This part closes the back of a benchtop oven's cabinet, over the hot chamber's insulation and a mains compartment. x is measured from the cabinet's middle, positive to the right as seen from the front, and z up from the bench.

- The cabinet's back is 590 mm wide, from z 32 to 470, with a flat rim 18 mm wide.
- M4 threads in the rim: x -190, 0 and 190 at z 43 and 459; x ±284 at z 151 and 351.
- A recessed box for hose, fuse and mains cord ends 1 mm inside the cover. Its inside spans x -273 to -183, up to z 126; a lip fills it below z 50. The cover must come off with the cord in place; its plug is 32 x 28 mm.
- A cut-out's M10 bush stands in the cover at x -190, z 290. The reset button in it reaches 2.5 mm out of the cover and is pressed by finger.
- The cover is earthed: a lead from the cabinet's earth ends on an M4 stud inside the cover, at x -245, z 290, and is long enough to stay on as the cover comes off.
- The compartment, x -294 to -165, needs air by natural draught. No finger may reach inside, and drips must stay out.
- 1,200 ovens a year, one each.

Ten louvres, a window and eleven round holes in one flat sheet suit a turret press: the same louvre tool strikes ten times, and no special die is needed for 1,200 a year. The sheet is 1 mm DC01, powder coated. The earth stud, M4 x 12, is a piece of its own, which the model leaves out; it is welded on before coating, and its thread is masked.

It measures 588 x 436 mm, so its edges stay 1 mm inside the cabinet's outline. The screw holes are 5 mm for M4, to allow for the spread of ten threads.

The louvres sit over the mains compartment in two groups of five. Cool air enters through the lower group and warm air leaves through the upper. Each is 70 mm long and opens downward by 3 mm, too little for a finger, and its hood sheds drips. The gap between the groups leaves room for the earth stud and the 14 mm reset hole. The cut-out's bush stands in that hole with 2 mm all round, too little for a finger.

The window is 88 x 70 mm. Its edges lie just inside the box's walls and hide the 1 mm gap behind, and the mains plug passes through it.

The model, in CadQuery:

```python
"""Rear cover. Seen from behind, so x runs the other way.

y runs up from the cabinet's middle, 251 above the bench, and z outward from the cover's inner face.
"""

import cadquery as cq

SIDES = (-1, 1)
WIDTH = 590
HEIGHT = 438
FOOT_H = 32
BOTTOM_Z, MID_Z, TOP_Z = FOOT_H, FOOT_H + HEIGHT / 2, FOOT_H + HEIGHT
SHELL_T = 1
COVER_T = 1
INNER_W = WIDTH - 2 * SHELL_T
COVER_SCREW_INSET, COVER_HOLE, COVER_R, RESET_HOLE = 11, 5, 3, 14
COVER_SCREWS = [  # x, z
    *[(x, z) for z in (BOTTOM_Z + COVER_SCREW_INSET, TOP_Z - COVER_SCREW_INSET) for x in (-190, 0, 190)],
    *[(s * (WIDTH / 2 - COVER_SCREW_INSET), MID_Z + dz) for s in SIDES for dz in (-100, 100)],
]
LOUVRE_L, LOUVRE_W, LOUVRE_H = 70, 10, 4
LOUVRES = [(-222, first + 22 * k) for first in (160, 330) for k in range(5)]  # x, z
CUT_OUT_AT = (-190, 290)
TRAY_X = -228
COVER_WINDOW = ((TRAY_X, 89), (88, 70))


def louvre_hood(z):
    """The room under a louvre: open along its lower edge, falling to the other three."""
    hood = (
        cq.Workplane("YZ")
        .polyline([(-LOUVRE_W / 2, z), (LOUVRE_W / 2, z), (-LOUVRE_W / 2, z + LOUVRE_H)])
        .close()
        .extrude(LOUVRE_L / 2, both=True)
    )
    ends = [(-LOUVRE_L / 2, z), (LOUVRE_L / 2, z), (LOUVRE_L / 2 - LOUVRE_H, z + LOUVRE_H), (LOUVRE_H - LOUVRE_L / 2, z + LOUVRE_H)]
    return hood.intersect(cq.Workplane("XZ").polyline(ends).close().extrude(LOUVRE_W, both=True))


def rounded_plate(width, height):
    return (
        cq.Workplane("XY")
        .box(width, height, COVER_T, centered=(True, True, False))
        .edges("|Z")
        .fillet(COVER_R)
    )


(window_x, window_z), window = COVER_WINDOW
cover = (
    rounded_plate(INNER_W, HEIGHT - 2 * SHELL_T)
    .cut(rounded_plate(*window).translate((-window_x, window_z - MID_Z, 0)))
    .faces(">Z")
    .workplane(origin=(0, 0, 0))
    .pushPoints([(-x, z - MID_Z) for x, z in COVER_SCREWS])
    .hole(COVER_HOLE)
    .pushPoints([(-CUT_OUT_AT[0], CUT_OUT_AT[1] - MID_Z)])
    .hole(RESET_HOLE)
)

outside, inside = louvre_hood(COVER_T), louvre_hood(0)
for x, z in LOUVRES:
    at = (-x, z - MID_Z, 0)
    cover = cover.union(outside.translate(at)).cut(inside.translate(at))

result = cover
```
